First gear of a toy-size gearmotor, on the motor's own shaft. Distances are from the motor's front face.

- Shaft 2 mm across, tip at 9.5. From 4.9 to 8.9 it has a straight knurl, 2.08 over the ridges.
- It drives a 24-tooth crown gear at 3:1, module 0.5, 20 degrees. The crown's axis crosses the shaft's at 14.25, and its teeth lie between 7.4 and 8.4.
- A hub 5.9 across turns on the crown's axis, so stop short of 11.
- It enters through a 6.1 mm hole and slides into mesh endways.
- 9,600 rpm; 7 N mm with the motor stalled.
- It must never slip or split on the shaft.
- 80,000 a year.

Three to one on 24 teeth means eight teeth here. At module 0.5 that leaves little round a 2 mm shaft, so I shift the teeth outward by 0.4 modules. They are then 5.3 over the tips, which still passes the 6.1 hole, and 0.55 mm of wall remains under each root.

That thin wall decides the rest. I mould it in acetal with a blind bore, gated in the middle of the closed tip, so that no weld line crosses the wall. A collar 5.4 across hoops the bore's mouth, where pressing on would split it.

The bore is 1.99, held to between 1.97 and 2.035. Even the widest is 0.045 under the knurl, so the ridges always bite. It is 5 deep and bottoms on the shaft, which sets the position; the tip ends at 10.4. The teeth are chamfered at that end to find their way into mesh.

The part in FreeCAD (millimetres):

```python
"""Motor pinion. Closed at its tip, where it is gated, so that no weld line crosses the thin wall.
z = 0 is the bore's mouth, 4.5 from the motor's front face, and Z points away from the motor."""

import FreeCAD as App
import Part
from FreeCAD import Vector
from math import acos, cos, pi, radians, sin, tan

LEAD_IN = 0.3  # at the bore's mouth; the chamfer on the teeth is twice this


class Gear:
    def __init__(self, teeth, module, pressure_angle, shift, addendum, dedendum):
        self.teeth = teeth
        self.module = module
        self.pressure_angle = pressure_angle
        self.shift = shift
        self.addendum = addendum
        self.dedendum = dedendum


FINE = (0.5, radians(20))
MOTOR_PINION = Gear(8, *FINE, 0.4, 0.9, 1.3)
BACKLASH, ROOT_FILLET = 0.1, 0.3  # in mm, and in modules
PINION_BORE, PINION_BORE_L, PINION_END = 1.99, 5, 0.9  # it bottoms on the shaft, whose knurl carries the torque
PINION_COLLAR_D, PINION_COLLAR_T = 5.4, 1  # a hoop round the bore's mouth


def polar(radius, angle):
    return Vector(radius * cos(angle), radius * sin(angle), 0)


def pin_bore(diameter, depth):
    """A straight bore up from z = 0, with a lead-in."""
    bore = Part.makeCylinder(diameter / 2, depth)
    return bore.fuse(Part.makeCone(diameter / 2 + LEAD_IN, diameter / 2, LEAD_IN))


def involute(angle):
    return tan(angle) - angle


def base_radius(gear):
    return gear.module * gear.teeth / 2 * cos(gear.pressure_angle)


def tip_radius(gear):
    return gear.module * (gear.teeth / 2 + gear.shift + gear.addendum)


def tooth_angle(gear, radius):
    """Half the angle that a tooth takes up at this radius."""
    thickness = gear.module * (pi / 2 + 2 * gear.shift * tan(gear.pressure_angle)) - BACKLASH / 2
    return thickness / (gear.module * gear.teeth) + involute(gear.pressure_angle) - involute(acos(min(base_radius(gear) / radius, 1)))


def corner_arc(before, corner, after, radius):
    """Start, middle and end of the arc that rounds a corner."""
    u, v = (before - corner).normalize(), (after - corner).normalize()
    half = u.getAngle(v) / 2
    setback = radius / tan(half)
    middle = corner + (u + v).normalize() * (radius / sin(half) - radius)
    return corner + u * setback, middle, corner + v * setback


def gear_outline(gear):
    """Involute teeth with rounded roots, one of them on +X."""
    root, base, tip = gear.module * (gear.teeth / 2 + gear.shift - gear.dedendum), base_radius(gear), tip_radius(gear)
    flank, foot = (base, (base + tip) / 2, tip), tooth_angle(gear, base)
    edges = []
    for k in range(gear.teeth):
        middle, following = 2 * pi * k / gear.teeth, 2 * pi * (k + 1) / gear.teeth
        rising, falling = ([polar(r, middle + side * tooth_angle(gear, r)) for r in flank] for side in (-1, 1))
        start, end = falling[0], polar(base, following - foot)
        corners = polar(root, middle + foot), polar(root, following - foot)
        first = corner_arc(start, corners[0], corners[1], ROOT_FILLET * gear.module)
        second = corner_arc(corners[0], corners[1], end, ROOT_FILLET * gear.module)
        edges += [
            Part.Arc(*rising).toShape(),
            Part.LineSegment(rising[2], falling[2]).toShape(),
            Part.Arc(falling[2], falling[1], falling[0]).toShape(),
            Part.LineSegment(start, first[0]).toShape(),
            Part.Arc(*first).toShape(),
            Part.LineSegment(first[2], second[0]).toShape(),
            Part.Arc(*second).toShape(),
            Part.LineSegment(second[2], end).toShape(),
        ]
    return Part.Face(Part.Wire(edges))


length, tip = PINION_BORE_L + PINION_END, tip_radius(MOTOR_PINION)
pinion = gear_outline(MOTOR_PINION).extrude(Vector(0, 0, length))
# the teeth are chamfered where they slide into mesh
chamfer = Part.Face(Part.makePolygon([
    Vector(tip - 2 * LEAD_IN, 0, length),
    Vector(tip + LEAD_IN, 0, length - 3 * LEAD_IN),
    Vector(tip + LEAD_IN, 0, length),
    Vector(tip - 2 * LEAD_IN, 0, length),
]))
pinion = pinion.cut(chamfer.revolve(Vector(0, 0, 0), Vector(0, 0, 1), 360))
pinion = pinion.fuse(Part.makeCylinder(PINION_COLLAR_D / 2, PINION_COLLAR_T)).removeSplitter()
pinion = pinion.cut(pin_bore(PINION_BORE, PINION_BORE_L)).removeSplitter()

result = pinion
Part.show(result)
```
